- Carries the motor of a belt-driven linear axis at the end of its rail, and stops the carriage there.
- Datum: the motor's axis. The rail starts 33 mm from it; the piece seats on the rail's side face.
- Motor: NEMA 23, pilot 38.1 mm, four M5 screws on a 47.14 mm square, body 56.4 mm square. It sits on the side away from the rail.
- Rail slots run level with the axis and 20 mm below it. Each holds a double nut with M5 threads 39 and 59 mm from the axis. The piece's place along the rail is set to a gauge.
- The carriage, a plate between 14.5 and 17.5 mm above the axis, must stop 68 mm from the axis.
- The belt runs 10 mm in front of the seat and pulls the shaft toward the rail with up to 130 N in a jam.
- A cover slides over the motor end and grips the edges there. Height up to 70 mm.
- Indoors, dry; 200 a year.

Everything this piece bolts to lies on two parallel faces, so a flat plate does the job: 3 mm 6061-T6, laser-cut, 98 x 60 mm.

The 60 mm height surrounds the 56.4 mm motor and stands well above the carriage's level, so the plate's end edge is the stop. That edge lies 68 mm from the axis.

A 38.3 mm bore centres the motor on its pilot, and the 5.5 mm screw holes only clamp.

Slots 5.2 mm wide let the plate slide to its gauge before the four screws are tightened. There are five, 10 mm apart; two are used here.

The belt pulls 11.5 mm from the plate's middle: 130 × 11.5 = 1500 N mm. Across the bore 60 − 38.3 = 21.7 mm of width remains, a section modulus of 33 mm³. Even with the full moment there and no help from the motor's flange, the stress is 46 MPa, far below this alloy's yield.

The model, in build123d:

```python
"""Motor plate. About the motor's axis. Mates with NEMA 23: pilot 38.1, holes on 47.14."""

from build123d import *

M5_FREE = 5.5
PLATE_T, PLATE_CORNER = 3, 3
GRID = 10
MOTOR_PLATE_HEIGHT, MOTOR_PLATE_LAP = 60, 35
MOTOR_SLOT_FROM, MOTOR_SLOT_TO, MOTOR_SLOT_WIDTH = 3, 27, 5.2
MOTOR_HOLES = 47.14
PILOT_D = 38.1
PILOT_PLAY = 0.2
DRIVE_COVER = (66, 66, MOTOR_PLATE_HEIGHT)  # length, height, height of the plate inside
MOTOR_X = -DRIVE_COVER[0] / 2
MOTOR_CORNERS = [(sx * MOTOR_HOLES / 2, sy * MOTOR_HOLES / 2) for sx in (-1, 1) for sy in (-1, 1)]

length = MOTOR_PLATE_HEIGHT / 2 - MOTOR_X + MOTOR_PLATE_LAP
with BuildPart() as plate:
    with BuildSketch():
        with Locations(((length - MOTOR_PLATE_HEIGHT) / 2, 0)):
            RectangleRounded(length, MOTOR_PLATE_HEIGHT, PLATE_CORNER)
        Circle((PILOT_D + PILOT_PLAY) / 2, mode=Mode.SUBTRACT)
        with Locations(*MOTOR_CORNERS):
            Circle(M5_FREE / 2, mode=Mode.SUBTRACT)
        with Locations(((MOTOR_SLOT_FROM + MOTOR_SLOT_TO) / 2 - MOTOR_X, 0)):
            with GridLocations(0, GRID, 1, 5):
                SlotCenterToCenter(MOTOR_SLOT_TO - MOTOR_SLOT_FROM, MOTOR_SLOT_WIDTH, mode=Mode.SUBTRACT)
    extrude(amount=PLATE_T)

result = plate.part
```
